- An adapter that lets a reel with a 76 mm core run on a spindle made for 50 mm cores. The operator puts it on or takes it off by hand, without tools.
- It sits on a plastic cone that turns on the spindle. Datum: the cone's lower face. The cone is 48 across up to 10 mm, then tapers to 26 at 23.6 mm, where it is flat.
- On the cone's top sit a washer 12 across and a screw head, up to 28.9 mm above the datum. They stand still while the cone turns.
- The core comes down over it from above and pushes sideways with up to 90 N.
- Warehouse dust and rough handling.
- 300 a year.

A hollow cap that drops over the cone needs no fastening, as its own weight keeps it there. I turn it from acetal bar and hollow it in a second set-up. Acetal survives being dropped.

Outside, the rim is 74, for 2 mm of play in the 76 core. It is straight for 5 mm and then tapers to 38 at the top, 31 up, so a core lowered askew finds its way.

Inside, the bore of 48.4 fits the cone's rim with 0.4 of play and does the centring. The cap lies on the cone's flat top at 23.6. The inner taper is kept clear of the cone's, because a second seat there could hold the cap off its flat or wedge it on.

A 14 mm hole through the roof clears the standing washer and screw, which stay 2 mm below the cap's top.

The model, in OpenSCAD:

```openscad
// Cone cap.

$fn = 96;

HUB_TIP_D = 38;
CORE_D = 74;
SLIM_BORE = 48.4;
ROD_JOURNAL = 24;
TOP_CONE_H = 31;
CONE_SINK = 14;
CONE_FLOOR = ROD_JOURNAL - 0.4;
// of the slim cone under the cap
CONE_RIM = 10;
CONE_TIP_D = 26;
CHAMFER = 1;

module cap() {
    rotate_extrude()
        polygon([
            [SLIM_BORE / 2, CHAMFER],
            [SLIM_BORE / 2 + CHAMFER, 0],
            [CORE_D / 2 - CHAMFER, 0],
            [CORE_D / 2, CHAMFER],
            [CORE_D / 2, 5],
            [HUB_TIP_D / 2, TOP_CONE_H],
            [CONE_SINK / 2, TOP_CONE_H],
            [CONE_SINK / 2, CONE_FLOOR],
            [(CONE_TIP_D + 1) / 2, CONE_FLOOR],
            [SLIM_BORE / 2, CONE_RIM + 0.5]
        ]);
}

cap();
```
